First link of a duct robot's brush arm. Datum: the pivot axis, x along the boom, z up, y from the middle.

- Pivot: 8 mm pin in flanged bushes 10 mm outside; supports 42.4 apart.
- Lift ram from below: eye 12 wide on an 8 mm cross pin at x 73, z 10; 435 N.
- Elbow: M8 bolt at x 127, z 10. The forearm's fork is 20 high and 30.2 wide inside, its floor 12 from the bolt, with 2.5 mm radii in the floor's corners that meet the boom's edges first. A friction washer, 20 × 1.5, sits fixed on each side of the boom. The boom stops the fork at straight and at 20 degrees down.
- Elbow moment 12 N m.
- Camera hood: rests at z 21, M3 from below at x 113, y ±9.8.
- Two leads, 4 and 3 mm, run from pivot to elbow and are laid in, not threaded. A guide block at x 32 takes M3 screws through the sides at z 7 and 16. A clip holds the 4 mm lead under the boom's front end, by an M3 screw from below at x 125, y 5.

Leads that are laid in ask for an open side, so I mill the boom from 6061 and hollow it from below. It is 40 mm wide, with 4 mm walls and roof, and the hollow runs from x 12 to 92.

In front, two ears 28 mm wide in all go into the fork. An 11 mm gap between them lets the leads out and ends at x 119. From there they are one solid, so the elbow bolt clamps metal and can't bend the ears. Seats 0.5 mm deep hold the friction washers, which makes 30 mm over both in the 30.2 mm fork. A nose and a toe on the ears are the two stops.

For the elbow's moment the weakest section is at the hood's screw holes: two cheeks with 5.1 mm left, 26 mm high. There 12 N m gives 12,000 / 1,150 = 10 MPa.

The cross pin has an 8 mm hole in each wall. Both flanks also have a 21 × 7 mm slot, and the right one a drain and two M4 threads.

The part in OpenSCAD (millimetres):

```openscad
// Boom.

$fn = 96;

PITCH = [[2.5, 0.45], [3, 0.5], [4, 0.7], [5, 0.8], [6, 1.0]];
CLEAR = [[2.5, 2.9], [3, 3.4], [4, 4.5], [5, 5.5], [6, 6.6]];
SINK = 2.24;  // ISO 10642 head, in screw diameters
LEAD_IN = 0.4;
BOOM_W = 40;
BOOM_TOP = 32;
BOOM_LOW = -12;
BOOM_END = 100;
BOOM_CHIN = 96;
BOOM_R = 18;
BOOM_HEEL = 5;
BOOM_WALL = 4;
BOOM_BLEND = 20;
BOOM_POCKET = [12, 92];  // hollow from below
BOOM_POCKET_R = 6;
BOOM_AXIS = 10;
BOOM_MOUTH = [26, 84];
ELBOW_X = 127;
ELBOW_DOWN = -20;
ELBOW_HOLE = 8.1;
FRICTION_SEAT = [20.2, 0.5];
EARS_W = 28;
EARS_GAP = 11;
EARS_R = 11;
EARS_LOW = -5;
EARS_ROOT_R = 5.5;
BOSS_X = 119;  // the leads' way between the ears ends here, and they are one solid round the bolt
PIN_X = 73;
PIN_D = 8;
BOOM_SLOT = [45, 66];
BOOM_SLOT_W = 7;
SPARE_SCREWS = [[9, 21], [94, 14]];  // on the right flank
SPARE_THREAD = 7.2;
BOOM_DRAIN = [85, 8, 2.5];  // x, z, diameter
BRIDGE_X = 32;
BRIDGE_SCREWS = [7, 16];
LEAD_CLIP_X = 125;
LEAD_CLIP_Y = [-2.5, 5];
LEAD_CLIP_THREAD = 6.5;
BUSH_D = 10;
HOOD_LOW = BOOM_AXIS + EARS_R;
HOOD_SCREWS = [113, 9.8];
CROTCH_X = 12;
EPS = 0.001;

BOOM_INSIDE = BOOM_W - 2 * BOOM_WALL;
BOOM_LEAN = atan((BOOM_END - BOOM_CHIN) / (BOOM_TOP - BOOM_LOW));
EARS_NOSE = CROTCH_X - 0.5;
EARS_TOE = ELBOW_X + (EARS_NOSE - (EARS_LOW - BOOM_AXIS) * sin(ELBOW_DOWN)) / cos(ELBOW_DOWN);

// A place on a flank, y from the middle, with z out of it; side is -1 or 1.
module on_flank(x, y, z, side) {
    translate([x, side * y, z]) rotate([-90 * side, 0, 0]) children();
}

// A place under the ears, with z out of it.
module under_ears(x, y) {
    translate([x, y, EARS_LOW]) rotate([180, 0, 0]) children();
}

module bore(d, depth, lead_in = 0) {
    translate([0, 0, -depth]) cylinder(d = d, h = depth + EPS);
    if (lead_in > 0)
        translate([0, 0, -lead_in])
            cylinder(r1 = d / 2, r2 = d / 2 + lead_in + EPS, h = lead_in + EPS);
}

function core_depth(d, depth) = depth + 2 * lookup(d, PITCH);

// A blind thread, with the tap drill running on below it.
module tapped(d, depth) {
    bore(d, depth);
    bore(d - lookup(d, PITCH), core_depth(d, depth));
}

module countersunk(d, depth) {
    clear = lookup(d, CLEAR);
    bore(clear, depth, (SINK * d - clear) / 2);
}

module slot(from, to, w) {
    hull()
        for (x = [from + w / 2, to - w / 2])
            translate([x, 0]) circle(d = w);
}

// The fillet between the round heel and the boom's underside.
module boom_blend() {
    cy = BOOM_LOW - BOOM_BLEND;
    c = [sqrt(pow(BOOM_R + BOOM_BLEND, 2) - cy * cy), cy];
    difference() {
        polygon([[0, 0], c, [c[0], BOOM_LOW]]);
        translate(c) circle(BOOM_BLEND);
    }
}

module boom_side() {
    rise = BOOM_TOP - BOOM_R;
    heel = norm([BOOM_HEEL, rise]);
    out = [-rise, BOOM_HEEL] * BOOM_R / heel;
    circle(BOOM_R);
    translate([BOOM_HEEL, rise]) circle(BOOM_R);
    polygon([
        out, [0, BOOM_LOW], [BOOM_CHIN, BOOM_LOW], [BOOM_END, BOOM_TOP],
        [BOOM_HEEL, BOOM_TOP], [BOOM_HEEL, rise] + out
    ]);
    boom_blend();
}

// The fillet between the boom's end and an edge of the ears; up is 1 above them, -1 below.
module ears_root(z, up) {
    cz = z + up * EARS_ROOT_R;
    c = [BOOM_CHIN + (cz - BOOM_LOW) * tan(BOOM_LEAN) + EARS_ROOT_R / cos(BOOM_LEAN), cz];
    reach = 3 * EARS_ROOT_R;
    difference() {
        polygon([c, c + reach * [-cos(BOOM_LEAN), sin(BOOM_LEAN)], c - [0, up * reach]]);
        translate(c) circle(EARS_ROOT_R);
    }
}

module ears_side() {
    hull() {
        translate([ELBOW_X, BOOM_AXIS]) circle(EARS_R);
        polygon([
            [BOOM_POCKET[1], EARS_LOW], [EARS_TOE, EARS_LOW],
            [ELBOW_X + EARS_NOSE, HOOD_LOW], [BOOM_POCKET[1], HOOD_LOW]
        ]);
    }
    ears_root(EARS_LOW, -1);
    ears_root(HOOD_LOW, 1);
}

module pocket() {
    translate([0, 0, -BOOM_TOP - BOOM_WALL]) linear_extrude(2 * BOOM_TOP) {
        offset(r = BOOM_POCKET_R)
            translate([BOOM_POCKET[0] + BOOM_POCKET_R, -BOOM_INSIDE / 2 + BOOM_POCKET_R])
                square([BOOM_POCKET[1] - BOOM_POCKET[0], BOOM_INSIDE] - 2 * BOOM_POCKET_R * [1, 1]);
        slot(PIN_X, BOSS_X, EARS_GAP);
    }
}

// The chamfer round the pocket's mouth.
module mouth() {
    r = 2;
    hull()
        for (x = [BOOM_MOUTH[0] + r, BOOM_MOUTH[1] - r], side = [-1, 1])
            translate([x, side * (BOOM_INSIDE / 2 + 1 - r), BOOM_LOW - EPS])
                cylinder(r1 = r + EPS, r2 = r - 1, h = 1 + EPS);
}

difference() {
    rotate([90, 0, 0]) {
        linear_extrude(BOOM_W, center = true) boom_side();
        linear_extrude(EARS_W, center = true) ears_side();
    }
    pocket();
    mouth();
    translate([0, 0, BOOM_AXIS]) rotate([90, 0, 0])
        linear_extrude(BOOM_W + 2 * EPS, center = true)
            slot(BOOM_SLOT[0], BOOM_SLOT[1], BOOM_SLOT_W);
    for (j = [-1, 1]) {
        on_flank(0, BOOM_W / 2, 0, j) bore(BUSH_D, BOOM_W / 2 + EPS, LEAD_IN);
        on_flank(PIN_X, BOOM_W / 2, BOOM_AXIS, j) bore(PIN_D, BOOM_WALL + EPS, LEAD_IN);
        on_flank(ELBOW_X, EARS_W / 2, BOOM_AXIS, j) {
            bore(FRICTION_SEAT[0], FRICTION_SEAT[1]);
            translate([0, 0, -FRICTION_SEAT[1]]) bore(ELBOW_HOLE, EARS_W / 2, LEAD_IN);
        }
        for (z = BRIDGE_SCREWS)
            on_flank(BRIDGE_X, BOOM_W / 2, z, j) countersunk(3, BOOM_WALL + EPS);
        under_ears(HOOD_SCREWS[0], j * HOOD_SCREWS[1])
            bore(lookup(3, CLEAR), HOOD_LOW - EARS_LOW + EPS);
    }
    for (p = SPARE_SCREWS)
        on_flank(p[0], BOOM_W / 2, p[1], -1) tapped(4, SPARE_THREAD);  // spare threads, plugged by their screws
    on_flank(BOOM_DRAIN[0], BOOM_W / 2, BOOM_DRAIN[1], -1) bore(BOOM_DRAIN[2], BOOM_WALL + EPS);
    under_ears(LEAD_CLIP_X, LEAD_CLIP_Y[1]) tapped(3, LEAD_CLIP_THREAD);
}
```
